Please design the lid of the connector box on the back of a large robot. It closes the box, carries both cable sockets and holds a small battery board inside. Sizes are from the middle of the box's lower edge, seen from outside, right and up.

- Box: 560 wide, 506 high. M6 threads at ±262 (heights 16, 174, 332, 490) and at ±87 (16 and 490).
- Gasket: foam, 3 mm thick in a 2 mm recess, its outer edge at ±251 and from 30 to 476 up.
- Two Han 24 B sockets, centred 130 right, 163 and 249 up. Each needs a 108 × 36 opening and four M4 screws at ±65, ±16. No loose nuts. The lower socket carries the motors' 400 V, and its metal frame is earthed.
- Board: four pressed standoffs with 4.2 mm shanks, 118 × 78 apart, centred 140 left, 383 up.

The hall is dusty and wet (IP54). We need 30 a year.

The lid has to stay flat against a foam gasket and hold the sockets without nuts. A plain laser-cut plate of mild steel S235 does both, and 30 a year justify no press tool.

It is 4 mm thick. That gives the M4 socket screws almost six turns of thread in the plate itself, and lets the plate press the foam from 3 to 2 mm between screws up to 175 mm apart.

The outline is 556 × 502 mm with 8 mm corners, 2 mm inside the box's edge all round, so it never overhangs. The twelve 6.6 mm screw holes lie outside the gasket, so water that gets past a screw stays outside too. The four 4.2 mm holes are filled by the standoffs' shanks. The two socket openings are cut in the same run as the outline, and the plate is painted after drilling and tapping, with the M4 threads and the 4.2 mm holes plugged to keep them free of paint.

The lid is bare to the touch and carries a 400 V socket, but paint and foam part it from the box, so its own screws don't surely earth it. One M4 screw of the lower socket therefore gets a toothed washer under its head, which bites through the paint on the socket's earthed frame and earths the lid through the bare thread.

The model, in build123d:

```python
"""Box lid, seen from outside: x to the right, y up, z outward from the lid's inner face.

The origin lies 17 mm below the middle of the box's lower edge, so heights here are 17 more than in the brief.
"""

from typing import NamedTuple
from build123d import *

BOX_W = 560
BOX_Z = (17, 523)
SOCKET_Y, SOCKET_Z = -130, (180, 266)
BOARD_AT = (140, 400)
BOARD_HOLES = (118, 78)
PITCH = {3: 0.5, 4: 0.7, 5: 0.8, 6: 1, 8: 1.25, 10: 1.5, 12: 1.75, 16: 2, 20: 2.5, 36: 4, 45: 3}
CLEARANCE = {3: 3.4, 4: 4.5, 5: 5.5, 6: 6.6, 8: 9, 10: 11, 12: 13.5, 16: 17.5, 20: 22}
COUNTERBORE = {6: 11, 8: 15, 10: 18, 12: 20, 16: 26, 20: 33}
CUT = Mode.SUBTRACT


def level(z, x=0, y=0):
    return Plane((x, y, z), (1, 0, 0), (0, 0, 1))


def corners(u, v):
    return [(-u, -v), (u, -v), (u, v), (-u, v)]


def outline(points):
    """A sketch through corners (u, v); a third number rounds that corner."""
    area = sum(a[0] * b[1] - a[1] * b[0] for a, b in zip(points, [*points[1:], points[0]]))
    face = Face(Wire.make_polygon([p[:2] for p in (points if area > 0 else points[::-1])]))
    for u, v, r in (p for p in points if len(p) == 3 and p[2] > 0):
        face = face.fillet_2d(r, [face.vertices().sort_by_distance((u, v, 0))[0]])
    return face


def swept(profile, at):
    return Solid.revolve(Plane(at.origin, at.x_dir, -at.y_dir) * outline(profile), 360, Axis(at.origin, at.z_dir))


class Holes(NamedTuple):
    """kind: "tap" (depth is the thread's), "clear", "countersunk", "plain" or "ream". sink: depth of the counterbore."""
    at: Plane
    points: list
    size: float
    depth: float
    kind: str = "clear"
    sink: float = 0

    @property
    def drill(self):
        if self.kind == "tap":
            return round(self.size - PITCH[self.size] + 0.01, 1)
        return CLEARANCE[self.size] if self.kind in ("clear", "countersunk") else self.size

    @property
    def drilled(self):
        return self.depth + (3 * PITCH[self.size] if self.kind == "tap" else 0)

    def waste(self):
        r, mouth = self.drill / 2, [(self.drill / 2, 0)]
        if self.kind == "tap":
            mouth = [(r, -self.depth), (self.size / 2, -self.depth), (self.size / 2, 0)]
        elif self.kind == "countersunk":
            mouth = [(r, r - 1.13 * self.size), (1.13 * self.size, 0)]
        elif self.sink:
            mouth = [(r, -self.sink), (COUNTERBORE[self.size] / 2, -self.sink), (COUNTERBORE[self.size] / 2, 0)]
        hole = swept([(0, -self.drilled), (r, -self.drilled), *mouth, (0, 0)], Plane.XY)
        return [self.at.location * Pos(u, v) * hole for u, v in self.points]

    def seats(self):
        """Where the screws' heads bear."""
        return [self.at.location * Pos(u, v, -self.sink) for u, v in self.points]

    def threads(self):
        return [{"male": False, "d": self.size, "pitch": PITCH[self.size], "from": tuple(p.position), "to": tuple((p * Pos(0, 0, -self.depth)).position)} for p in self.seats()]


def machine(*features):
    add([solid for feature in features for solid in feature.waste()], mode=CUT)


BOX_LID_BOLTS = [(y, z) for y in (-262, -87, 87, 262) for z in (33, 191, 349, 507) if abs(y) > 100 or z in (33, 507)]
BOX_LID_T, SOCKET_CUTOUT, SOCKET_BOLTS = 4, (108, 36), corners(65, 16)  # Han 24 B panel cut-out
BOX_LID_HOLES = [
    Holes(level(BOX_LID_T), BOX_LID_BOLTS, 6, 5),
    Holes(level(BOX_LID_T), [(-SOCKET_Y + u, z + v) for z in SOCKET_Z for u, v in SOCKET_BOLTS], 4, 6, "tap"),  # kept free of paint: one of the lower four earths the lid
    Holes(level(BOX_LID_T), [(-BOARD_AT[0] + u, BOARD_AT[1] + v) for u, v in corners(BOARD_HOLES[0] / 2, BOARD_HOLES[1] / 2)], 4.2, 5, "plain")]


def box_lid_sketch():
    with BuildSketch() as lid:
        with Locations((0, sum(BOX_Z) / 2)):
            RectangleRounded(BOX_W - 4, BOX_Z[1] - BOX_Z[0] - 4, 8)
        with Locations(*((-SOCKET_Y, z) for z in SOCKET_Z)):
            RectangleRounded(*SOCKET_CUTOUT, 3, mode=CUT)
    return lid.sketch


with BuildPart() as lid:
    extrude(box_lid_sketch(), BOX_LID_T)
    machine(*BOX_LID_HOLES)

result = lid.part
```
